This part joins a plug-in server drive to its front handle unit and side runners, and earths them. Datum, mm: x from the drive's centreline, y up from its underside, z back from the closed front.

- Drive: 69.85 wide, z 16.6 to 116.8; M3 side holes at y 3, z 26.2 and 102.8.
- Handle unit ends at z 14.6. M2 screws at x/y −15.9/3.3, 30.3/3.3, 30.3/11.7; a 2 mm post passes at 29.4/7.5.
- Unplugging pulls the two right screws forward with 25 N.
- A 4 mm high hook swings through the right front corner at y 7.5.
- Runners outside: 2 mm pegs at y/z 6.7/20.2, 2.7/64.2, 6.7/108.
- Catch spring, 3 mm inside, bears at −26.4/7.5.
- Light-guide studs, 1.3 mm: −6.4/3.5, −6.4/11.5, −16.4/7.8.
- Rear circuit board at z 117.8, located by 1.2 mm slots at −28.85/1.3 and −28.85/13.7.
- Airflow 1.1 l/s, front to rear.
- 100,000 a year.

Everything hangs on a U round three sides of the drive, with little width to spare. Stainless 304, 0.6 mm thick, conducts without plating, and at this volume a progressive die pierces and bends it in one pass.

The right front corner is the weak place. The hook's 4.6 mm slot leaves 9.8 of 14.4 mm, so unplugging gives 25 × 3.8 / (9.8 × 0.6² / 6) = about 160 MPa as a cantilever, under the 205 MPa proof stress.

The runners' peg holes are countersunk inside, 2.1 to 2.8 mm, so that the pegs can be melted flush and the drive still slides past. Twelve vents in the front plate open 280 mm². A collar, 2.5 mm outside, centres the catch spring. The left wall turns behind the drive into a tab, where two half-sheared bumps, 1 mm across, set the circuit board. A flange under the drive stiffens that wall.

CAD program (FreeCAD, mm):

```python
"""Frame."""

import math

import FreeCAD as App
import Part
from FreeCAD import Vector

DRIVE_H = 15
MOUNT_YS = (14, 90.6)
MOUNT_Z = 3
PLUG_END, MID = 116.8, DRIVE_H / 2
SCREW_ZS, SCREW_CLEAR = [PLUG_END - y for y in MOUNT_YS], 3.4
FRAME_T, FRAME_R, FRAME_Y, FRAME_IN, PLATE_Z, TAB_Z, TAB_END = 0.6, 0.6, 0.3, 35, 14.6, 117.2, -27.4
FRAME_OUT, PLATE_BACK, TAB_BACK = FRAME_IN + FRAME_T, PLATE_Z + FRAME_T, TAB_Z + FRAME_T
WALL_X, FRAME_CORNER = FRAME_IN + FRAME_T / 2, 2
FRAME_LINE = [(WALL_X - 0.8, 115.6), (WALL_X, 113.4), (WALL_X, PLATE_Z + FRAME_T / 2 + FRAME_CORNER), (WALL_X - FRAME_CORNER, PLATE_Z + FRAME_T / 2),
              (-WALL_X, PLATE_Z + FRAME_T / 2), (-WALL_X, TAB_Z + FRAME_T / 2), (TAB_END, TAB_Z + FRAME_T / 2)]
FLANGE_Y, FLANGE_XS, FLANGE_ZS, FLANGE_END = -0.4, (-33.6, -26.8), (19.6, 115.3), 117
FLANGE_HOLES, FLANGE_HOLE_D, LIP_Z, LIP_Y = [(-30.5, 29.3), (-30.5, 49.2)], 3, 15.7, 1.3
FRAME_NICKS, NICK_DEPTH = [(108.6, 109.6), (111.4, 112.4)], 1
VENT_W, VENT_PITCH, VENT_X, VENT_Y, VENT_LOW = 5, 6.2, -2.4, 1.5, 3.3  # two rows of five, and two low ones below the catch spring
VENTS = [((x, x + VENT_W), (y, y + VENT_W)) for x in (VENT_X + VENT_PITCH * n for n in range(5)) for y in (VENT_Y, DRIVE_H - VENT_Y - VENT_W)]
VENTS += [((x, x + VENT_W), (VENT_Y, VENT_Y + VENT_LOW)) for x in (-32, -32 + VENT_PITCH)]
WINDOW_X, WINDOW_UP, COLLAR_D, COLLAR_H = 31.4, 1.1, 1.9, 0.6
PEGS = [(6.7, 20.2), (2.7, 64.2), (6.7, 108)]
PEG_HOLE = 2.1
SINK_D = 2.8
BEZEL_SCREWS, BEZEL_HOLE = [(-15.9, 3.3), (30.3, 3.3), (30.3, DRIVE_H - 3.3)], 2.2  # from inside the frame, clear of its tab and lip
THRUST_X = 29.4
HOOK_SLOT = 4.6
RING_X = -10.8
SPRING_X = -26.4
LEGS = [(4.4, -4), (4.4, 4), (-5.6, 0.3)]
STUD_HOLE = 1.5
PILOTS, PILOT_D, PILOT_H = [(-28.85, y) for y in (1.3, DRIVE_H - 1.3)], 1, 0.35  # half-shears on the tab set the contact board


def strip(placement, points, thickness, radius):
    """The section of bent strip, from the corners of its middle line and the inside radius of all bends."""
    middle = radius + thickness / 2
    points = [Vector(x, y, 0) for x, y in points]
    runs = [(b - a).normalize() for a, b in zip(points, points[1:])]
    normals = [Vector(-run.y, run.x, 0) for run in runs]
    sides = []
    for offset in (thickness / 2, -thickness / 2):
        side = [[points[0] + normals[0] * offset]]
        for corner, before, after in zip(points[1:-1], normals, normals[1:]):
            turn = math.copysign(1, before.cross(after).z)
            halfway = (before + after).normalize()
            centre = corner + halfway * (turn * middle / halfway.dot(before))
            side.append([centre + normal * (offset - turn * middle) for normal in (before, halfway, after)])
        side.append([points[-1] + normals[-1] * offset])
        sides.append(side)
    outline = sides[0] + [bend[::-1] for bend in sides[1][::-1]]
    edges = []
    for previous, bend in zip(outline, outline[1:] + outline[:1]):
        edges.append(Part.LineSegment(previous[-1], bend[0]).toShape())
        if len(bend) == 3:
            edges.append(Part.Arc(*bend).toShape())
    section = Part.Face(Part.Wire(edges))
    section.Placement = placement
    return section


frame = strip(
    App.Placement(Vector(0, FRAME_Y, 0), App.Rotation(Vector(1, 0, 0), 90)), FRAME_LINE, FRAME_T, FRAME_R
).extrude(Vector(0, DRIVE_H - 2 * FRAME_Y, 0))

level = FLANGE_Y - FRAME_T / 2
flange = strip(  # the flange under the drive
    App.Placement(Vector(0, 0, FLANGE_ZS[0]), App.Rotation()),
    [(-WALL_X, 2), (-WALL_X, level), (FLANGE_XS[1], level)], FRAME_T, FRAME_R,
).extrude(Vector(0, 0, FLANGE_ZS[1] - FLANGE_ZS[0]))
ends = strip(  # its ends, the front one turned up
    App.Placement(Vector(FLANGE_XS[0], 0, 0), App.Rotation(Vector(1, 1, 1), 120)),
    [(level, FLANGE_END), (level, LIP_Z + FRAME_T / 2), (LIP_Y, LIP_Z + FRAME_T / 2)], FRAME_T, FRAME_R,
).extrude(Vector(FLANGE_XS[1] - FLANGE_XS[0], 0, 0))
frame = frame.fuse(flange).fuse(ends).removeSplitter()

for x, z in FLANGE_HOLES:
    frame = frame.cut(Part.makeCylinder(FLANGE_HOLE_D / 2, 2, Vector(x, 0, z), Vector(0, -1, 0)))
for z in SCREW_ZS:
    frame = frame.cut(
        Part.makeCylinder(SCREW_CLEAR / 2, 2 * FRAME_OUT, Vector(-FRAME_OUT, MOUNT_Z, z), Vector(1, 0, 0))
    )
for side in (-1, 1):
    outward = Vector(side, 0, 0)
    for y, z in PEGS:
        start = Vector(side * FRAME_IN, y, z)
        frame = frame.cut(Part.makeCylinder(PEG_HOLE / 2, FRAME_T, start, outward))
        frame = frame.cut(Part.makeCone(SINK_D / 2, 0, SINK_D / 2, start, outward))

for x, y in PILOTS:
    frame = frame.fuse(Part.makeCylinder(PILOT_D / 2, PILOT_H, Vector(x, y, TAB_BACK)))
    frame = frame.cut(Part.makeCylinder(PILOT_D / 2, PILOT_H, Vector(x, y, TAB_Z)))

for low, high in FRAME_NICKS:
    frame = frame.cut(Part.makeBox(FRAME_OUT, FRAME_Y + NICK_DEPTH, high - low, Vector(0, 0, low)))

# the hook swings through the corner
corner_x, corner_z = FRAME_LINE[3]
window = Part.makeBox(
    corner_x - WINDOW_X, HOOK_SLOT, PLATE_BACK + 0.5 - PLATE_Z, Vector(WINDOW_X, MID - HOOK_SLOT / 2, PLATE_Z)
)
corner_window = (
    Part.makeBox(WINDOW_UP + 1, HOOK_SLOT, 2, Vector(-1, -HOOK_SLOT / 2, -1))
    .rotated(Vector(0, 0, 0), Vector(0, 1, 0), -45)
    .translated(Vector(corner_x, MID, corner_z))
)
frame = frame.cut(window).cut(corner_window)

# a collar seats the catch spring
frame = frame.fuse(
    Part.makeCylinder((COLLAR_D + FRAME_T) / 2, COLLAR_H, Vector(SPRING_X, MID, PLATE_Z - COLLAR_H))
)

for xs, ys in VENTS:
    vent = Part.makeBox(xs[1] - xs[0], ys[1] - ys[0], 2, Vector(xs[0], ys[0], PLATE_BACK - 2))
    uprights = [edge for edge in vent.Edges if abs(edge.tangentAt(edge.FirstParameter).z) > 0.5]
    frame = frame.cut(vent.makeFillet(0.5, uprights))
for points, diameter in (
    (BEZEL_SCREWS + [(THRUST_X, MID)], BEZEL_HOLE),
    ([(RING_X + x, MID + y) for x, y in LEGS], STUD_HOLE),
    ([(SPRING_X, MID)], COLLAR_D),
):
    for x, y in points:
        frame = frame.cut(Part.makeCylinder(diameter / 2, 2, Vector(x, y, PLATE_BACK - 2)))

result = frame.removeSplitter()
Part.show(result)
```
